Top cover of a slide-in battery for a small quadcopter; 200,000 a year. Datum: inner end of the battery and the joint with its tray, heights up from the joint, in mm.
- The tray is 23.4 x 49.6. Rails in the craft pass 1.3 above the joint, and the lid has to find its way under them.
- The craft's tail wall has a central notch, 1.6 wide, that rises to 2.3. The battery must not go in upside down.
- Four spring fingers in the craft, 0.9 to 5.1 either side of the middle, slide in over the inner end and press on a charger board 1.0 below the joint.
- That board, 0.8 thick, has 1.4 holes at (±8.2, 4.5), and lies on two bosses of the tray with the same holes, 2.5 deep. It gives off 0.5 W and needs air above it.
- A 9 g cell, 20 x 35 x 6, hangs from the lid on thin foam tape, from 12.9 onward.
- The tray's latch tongue, 10 wide, hinges at 23.5 with its top at -7.1. Its catch, at 10.5, must rise 1.0 to let go. Pressed hard, the tongue must not touch the cell.

Most of this part is a flat plate, 1.2 mm thick and 0.8 mm over the cell, which is taped to its underside. What matters is what stands on it.

Along the middle of the top runs a key, 1 mm wide and 0.9 mm high. It passes through the notch in the tail wall. Upside down it meets the floor instead, and the battery won't enter. The inner edge slopes down by 0.45 mm to lead in under the rails.

Two slots, 4.9 mm wide and open at the inner end, let the spring fingers slide onto the board. Shoulders round two 1.2 mm pegs hold the board 1 mm below the plate for air.

A cross rib, 10.4 mm wide, hangs 5.9 mm down at 11 mm from the inner end. It stops the latch tongue after 5.5° of lift, 0.08 mm short of a cell that lies right against a plain plate. The foam tape takes up more than that: with 0.2 mm of it under a plain plate, the tongue and the cell overlap by 0.12 mm. So the underside has a recess for cell and tape, 20.6 x 35.6 mm and 0.4 mm deep, starting 12.6 mm from the inner end. That leaves 0.8 mm of plate and a gap of 0.28 mm.

ABS suits moulding without slides and ultrasonic welding to an ABS tray, so no screws are needed. With a flat joint face the weld can't be relied on, so the face has a pointed ridge that melts. It is 0.3 mm high and runs 0.6 mm in from the edge all round, except along the middle 12 mm of the inner end, where the tray's wall is cut away. Melted, it spreads over the tray's 1.2 mm wall to a film of 0.05 mm, which takes half of the 0.1 mm under the rails.

The part in OpenSCAD (millimetres):

```openscad
// Battery lid, placed as in the craft: the battery's inner end is at y = -12, its outer end toward +y, and the joint with the tray at z = 14.3.

$fn = 96;
EPS = 0.01;

WALL = 1;  // of the cross rib
CASE_WALL = 1.2;  // of the plate and the craft's floor
DRAFT = 1;
RIB_DRAFT = 0.6;
PLAY = 0.1;
SLIP = 2 * PLAY;  // on the diameter of what is only put in or glued
BELLY_Z = 4.3;
FLOOR_Z = BELLY_Z + CASE_WALL;
PEG_D = 1.2;
PEG_L = 2;
PEG_CHAMFER = 0.2;
PACK_W = 23.4;
PACK_FRONT = -12;
PACK_REAR = 37.6;
PACK_H = 9.9;
PACK_R = 1.6;
PACK_Z = FLOOR_Z + PLAY;
PACK_LEAD_IN = 0.45;
PACK_CHAMFER = 0.3;
PACK_TOP = PACK_Z + PACK_H;
PACK_RIM_Z = PACK_TOP - CASE_WALL;
KEY_W = 1;  // a rib on the lid: upside down, the drawer doesn't enter
KEY_H = 0.9;
LATCH_T = 1.6;
LATCH_ROOT = 11.5;
LATCH_SWING = 5.5;
BULKHEAD_Y = -1;
BULKHEAD_W = 10.4;
BULKHEAD_Z = PACK_Z + LATCH_T + (LATCH_ROOT - BULKHEAD_Y) * tan(LATCH_SWING);
CHARGER_PEGS = [[-8.2, -7.5], [8.2, -7.5]];
CHARGER_TOP = PACK_RIM_Z - 1;
PAD_X = 3.05;
PAD_W = 4.9;
PAD_L = 9.6;
BOARD_T = 0.8;
CELL_W = 20;
CELL_L = 35;
CELL_Y = 18.4;
CELL_ROOM = 0.3;  // room round the cell
CELL_RECESS = 0.4;  // depth of the recess for cell and tape
// the ridge that melts in welding
RIDGE_H = 0.3;
RIDGE_TIP = 0.04;
RIDGE_IN = 0.6;
RIDGE_SLOPE = 30;
RIDGE_GAP = 12;

function lean(height, angle = DRAFT) = abs(height) * tan(angle);

// A round boss or core pin, d across at z0.
module boss(at, d, z0, z1, angle = DRAFT) {
    tip = d - 2 * lean(z1 - z0, angle);
    translate([at[0], at[1], min(z0, z1)])
        cylinder(h = abs(z1 - z0), d1 = z1 > z0 ? d : tip, d2 = z1 > z0 ? tip : d);
}

// A rounded rectangle [width, length, radius] at z0, drawn to z1 and narrowing by the draft.
module drafted(size, z0, z1, angle = DRAFT, inset = 0, at = [0, 0]) {
    hull()
        for (x = [-1, 1], y = [-1, 1])
            boss([at[0] + x * (size[0] / 2 - size[2]), at[1] + y * (size[1] / 2 - size[2])],
                 2 * (size[2] - inset), z0, z1, angle);
}

// A rib or steel blade that has these sides at its tip z1 and thickens toward z0.
module rib(x0, x1, y0, y1, z0, z1, angle = RIB_DRAFT) {
    grow = 2 * lean(z1 - z0, angle);
    w = abs(x1 - x0);
    l = abs(y1 - y0);
    translate([(x0 + x1) / 2, (y0 + y1) / 2, z0])
        mirror([0, 0, z1 < z0 ? 1 : 0])
            linear_extrude(height = abs(z1 - z0), scale = [w / (w + grow), l / (l + grow)])
                square([w + grow, l + grow], center = true);
}

module pack(z0, z1, angle = DRAFT, inset = 0) {
    drafted([PACK_W, PACK_REAR - PACK_FRONT, PACK_R], z0, z1, angle, inset,
            [0, (PACK_FRONT + PACK_REAR) / 2]);
}

// it stands on the middle of the tray's wall, and stops where that is cut away
module ridge() {
    difference() {
        pack(PACK_RIM_Z + EPS, PACK_RIM_Z - RIDGE_H, RIDGE_SLOPE,
             RIDGE_IN - RIDGE_TIP / 2 - lean(RIDGE_H + EPS, RIDGE_SLOPE));
        pack(PACK_RIM_Z - RIDGE_H - EPS, PACK_RIM_Z + 2 * EPS, RIDGE_SLOPE,
             RIDGE_IN + RIDGE_TIP / 2 - lean(EPS, RIDGE_SLOPE));
        rib(-RIDGE_GAP / 2, RIDGE_GAP / 2, PACK_FRONT - 1, PACK_FRONT + 2, PACK_Z, PACK_TOP, 0);
    }
}

module plate() {
    difference() {
        hull() {
            pack(PACK_RIM_Z, PACK_TOP - PACK_CHAMFER);
            pack(PACK_RIM_Z, PACK_TOP, inset = PACK_CHAMFER);
        }
        // its nose leads in under the rails
        rotate([90, 0, 90])
            linear_extrude(height = 2 * PACK_W, center = true)
                polygon([
                    [PACK_FRONT - 4 * EPS, PACK_TOP - PACK_LEAD_IN - EPS],
                    [PACK_FRONT + 4 * (PACK_LEAD_IN + EPS), PACK_TOP + EPS],
                    [PACK_FRONT - 4 * EPS, PACK_TOP + EPS]
                ]);
        // the contacts reach the pads through two slots
        for (x = [PAD_X, -PAD_X])
            drafted([PAD_W, 2 * PAD_L, 0.6], PACK_RIM_Z - EPS, PACK_TOP + EPS, 0, at = [x, PACK_FRONT]);
    }
}

module peg(at) {
    tip = CHARGER_TOP - BOARD_T - PEG_L;
    hull() {
        boss(at, PEG_D, PACK_RIM_Z + EPS, tip + PEG_CHAMFER, 0);
        boss(at, PEG_D - 2 * PEG_CHAMFER, PACK_RIM_Z + EPS, tip, 0);
    }
}

module lid() {
    difference() {
        union() {
            plate();
            for (at = CHARGER_PEGS) {
                peg(at);
                boss(at, PEG_D + WALL + SLIP, PACK_RIM_Z + EPS, CHARGER_TOP);
            }
            rib(-KEY_W / 2, KEY_W / 2, PACK_FRONT + PLAY, PACK_REAR - 0.4, PACK_RIM_Z + PLAY, PACK_TOP + KEY_H);
            rib(-BULKHEAD_W / 2, BULKHEAD_W / 2, BULKHEAD_Y, BULKHEAD_Y + WALL, PACK_RIM_Z + EPS, BULKHEAD_Z);
        }
        // the recess for cell and tape is cut after the key, whose root reaches into it
        drafted([CELL_W + 2 * CELL_ROOM, CELL_L + 2 * CELL_ROOM, 0.5],
                PACK_RIM_Z - EPS, PACK_RIM_Z + CELL_RECESS, at = [0, CELL_Y]);
    }
    ridge();
}

lid();
```
